Each lifting chain of a telescopic mast ends in an M16 anchor bolt. Design the piece that ties this bolt to the moving inner stage.

- The stage offers flat cross plates of steel, 15 mm thick and at least 150 mm high. The piece goes on a plate's rear face.
- The bolt stands upright, its axis 15 mm behind that face. It is adjusted and locked by M16 nuts, 24 mm across flats, above and below the piece.
- The chain pulls upward with up to 20 kN.
- Cross members of the next stage pass 30 mm behind the same face as the mast extends. Nothing may touch them.
- The mast makes many lifts a day, so the pull comes and goes.
- Three per truck, 600 a year.

There are only 30 mm behind the plate, and the bolt's axis takes the first 15. That rules out a bracket with a shelf and ribs, so I use a solid block with the bolt running through its length.

It is sawn from S355 flat bar, 45 x 30 mm, and milled to 28 mm deep, as 28 mm isn't a stock thickness; it is 45 mm wide and 150 mm long. The depth leaves 2 mm to the passing members and 13 mm behind the axis, enough to back the nut's 12 mm half width. Under the nut, whose bearing face may be only 22.5 mm across, 20 kN on about 157 mm² is 127 MPa.

The pull acts 15 mm off the welded face and tries to peel the block away. A 150 mm length answers that: two fillets of 4 mm throat down its sides see about 17 MPa in shear and 10 MPa in bending.

The 17.5 mm hole is drilled from end to end, as a laser can't cut along the bar. It leaves 13.75 mm on either side and 4.25 mm at the back.

The model, in FreeCAD:

```python
"""Chain lug. The origin is on the bolt's axis, at the top of the block; x points to the rear, and the plate's rear face is at x = -15."""

import FreeCAD as App
import Part
from FreeCAD import Vector

CLEAR = {3: 3.4, 4: 4.5, 5: 5.5, 6: 6.6, 8: 9, 10: 11, 12: 13.5, 16: 17.5}
RAIL_D = 140
INNER_X = 10
INNER_BACK = INNER_X + RAIL_D / 2
INNER_TIE_H = 150
CHAIN_LUG = (28, 45)  # welded to the back of a tie
CHAIN_R = 70
SHEAVE_AT = (165, 2720)

front, (deep, wide) = INNER_BACK - (SHEAVE_AT[0] - CHAIN_R), CHAIN_LUG
block = Part.makeBox(deep, wide, INNER_TIE_H, Vector(front, -wide / 2, -INNER_TIE_H))
hole = Part.makeCylinder(CLEAR[16] / 2, INNER_TIE_H, Vector(0, 0, -INNER_TIE_H))
lug = block.cut(hole)

result = lug
Part.show(result)
```
